On top of a crop-spraying drone's plastic tank rides the battery: 236 × 170 × 112 mm, 5.5 kg, long side fore and aft. Design what it sits on. Origin: the pack's centre, x forward.

- Four M4 threads in raised tank inserts at (−44, ±94) and (52, ±94). Tanks shrink differently from one to the next, so these positions scatter by a millimetre or so.
- Two straps, 25 mm wide and 1.5 mm thick, go round the pack at x = ±85 and pass underneath.
- A 1.5 mm rubber mat lies between pack and support, also at the pack's ends.
- In a hard landing the pack presses with 108 N, downward or fore and aft.
- The pack is changed every flight, from the rear, by lifting it slightly.
- As light as is sensible; wet with chemical mist.

1,000 a year.

A flat support with end stops is a sheet-metal part. I cut it by laser from 1.5 mm 5052-H32, which bends without cracking, and anodise it. There is no tool to pay for at 1,000 a year.

The floor is 204 mm wide, so the screws stand beside the pack and stay in reach. A 12 mm lip is bent up at each end, 240 mm apart. With the mat on both lips, the pack has 1 mm of play. If 108 N acts at a lip's top edge, bending is 108 × 12 / 76.5 mm³ = 17 MPa, far below yield. The lips are low enough to lift the pack over.

The straps hold the pack down and sideways. They pass through four slots, 32 × 6 mm, at the pack's edges.

The screw holes are slots with 3 mm of travel that point to the middle, the way a tank shrinks. Eighteen larger slots in the floor save weight.

The part in build123d (millimetres):

```python
"""Battery tray. A lip at each end holds the pack fore and aft; the straps hold it down and sideways.

The origin lies on the floor's underside, 59 mm below the pack's centre; z points up.
"""

import math
from build123d import *

CUT = Mode.SUBTRACT
CLEAR = {3: 3.4, 4: 4.5, 5: 5.5}  # clearance holes
TRAY_SIZE = (240, 204)
TRAY_T = 1.5
TRAY_LIP = 12
TRAY_CORNER_R = 3
TRAY_SCREWS = [(x, y) for x in (-44, 52) for y in (-94, 94)]
TRAY_FLOAT = 3  # the screws' slots point to the middle, and take up the scatter of the tank's shrinkage
STRAP_X = (-85, 85)
STRAP_W = 25
STRAP_T = 1.5
BATTERY = (236, 170, 112)  # 12S 22 Ah
STRAP_SLOTS = [(x, way * (BATTERY[1] + STRAP_T) / 2) for x in STRAP_X for way in (1, -1)]
TRAY_SLOTS = [(22 * k, y) for k in range(-4, 5) for y in (-38, 38)]


def tray_openings():
    with BuildSketch() as s:
        with Locations(*STRAP_SLOTS):
            SlotOverall(STRAP_W + 7, 6)
        with Locations(*TRAY_SLOTS):
            SlotOverall(56, 10, rotation=90)
        for x, y in TRAY_SCREWS:
            with Locations((x, y)):
                SlotCenterToCenter(TRAY_FLOAT, CLEAR[4], rotation=math.degrees(math.atan2(y, x)))
    return s.sketch


with BuildPart() as p:
    with BuildSketch(Plane.XZ):
        RectangleRounded(TRAY_SIZE[0] + 2 * TRAY_T, 4 * TRAY_LIP, 2 * TRAY_T, align=(Align.CENTER, Align.MIN))
        with Locations((0, TRAY_T)):
            RectangleRounded(TRAY_SIZE[0], 4 * TRAY_LIP, TRAY_T, align=(Align.CENTER, Align.MIN), mode=CUT)
    extrude(amount=TRAY_SIZE[1] / 2, both=True)
    split(bisect_by=Plane.XY.offset(TRAY_T + TRAY_LIP), keep=Keep.BOTTOM)
    fillet(p.edges().group_by(Axis.Z)[-1].filter_by(Axis.X), TRAY_CORNER_R)
    extrude(tray_openings(), amount=TRAY_T, mode=CUT)

result = p.part
```
